- Function: keeps the rod of an electric underwater actuator from turning with its screw, by tying it to a thin guide rod alongside.
- Sits between the end of the actuator rod (16 mm outside, M12 thread inside) and a ball joint with a 22 mm hub and a 16 mm long M12 stud.
- The guide rod is parallel, 25 mm from the actuator's axis. It is 8 mm thick with an M6 end, and slides in a fixed collar.
- The collar is up to 335 mm away at full stroke.
- Screw torque: 0.35 N m at the rated 1 kN, 0.7 N m at a short peak.
- Works in sea water, against stainless rods.
- Yearly need: 12.

At 1 kN the torque puts 0.35/0.025 = 14 N on the guide rod. With the collar 335 mm away, that twists the plate by 4.7 N m.

I cut it from 5 mm 316 sheet, the same steel as the rods, so no galvanic pair forms in the wet joint. The outline is two circles, 22 mm to match the hub and 14 mm round the guide rod, joined by tangents. Its narrowest free section, about 16 x 5 mm, sees some 43 MPa in shear. At the peak torque this doubles to about 87 MPa, a quarter below the yield of soft 316 in shear, about 0.577 x 205 = 118 MPa. A 4 mm plate would see 130 MPa there, and fail the peak at full stroke by a tenth.

Against 4 mm, the plate takes up 1 mm more of the guide rod's M6 end. I ask that rod's designer to make the end 1 mm longer, so that its nut keeps its full thread. The closed actuator also grows by 1 mm up to the ball joint, which its designer must count in.

The holes are 12.1 and 6.1 mm. The joint's stud passes through and clamps the plate against the rod, with 11 mm of thread left to hold. Laser cutting gives the whole form; tumbling and passivating finish it.

The part in CadQuery (millimetres):

```python
"""Tie plate."""

import math
import cadquery as cq

ROD_THREAD = 12
TIE_T = 5  # 4 would yield at the screw's peak torque
LEG_GUIDE_AT = 25
LEG_GUIDE_THREAD = 6


def polar(r, angle):
    return r * math.cos(math.radians(angle)), r * math.sin(math.radians(angle))


def lug_outline(big, small, apart=LEG_GUIDE_AT):
    """Two circles, on the actuator's axis and beside it, and the tangents between them."""
    turn = math.degrees(math.acos((big - small) / 2 / apart))
    (x0, y0), (x1, y1) = polar(big / 2, turn), polar(small / 2, turn)
    return (
        cq.Workplane("XY")
        .moveTo(x0, y0)
        .threePointArc((-big / 2, 0), (x0, -y0))
        .lineTo(apart + x1, -y1)
        .threePointArc((apart + small / 2, 0), (apart + x1, y1))
        .close()
    )


TIE_ENDS = (22, 14)
TIE_HOLES = (ROD_THREAD + 0.1, LEG_GUIDE_THREAD + 0.1)

plate = (
    lug_outline(*TIE_ENDS)
    .extrude(TIE_T)
    .cut(cq.Workplane("XY").circle(TIE_HOLES[0] / 2).extrude(TIE_T))
    .cut(cq.Workplane("XY").center(LEG_GUIDE_AT, 0).circle(TIE_HOLES[1] / 2).extrude(TIE_T))
)

result = plate
```
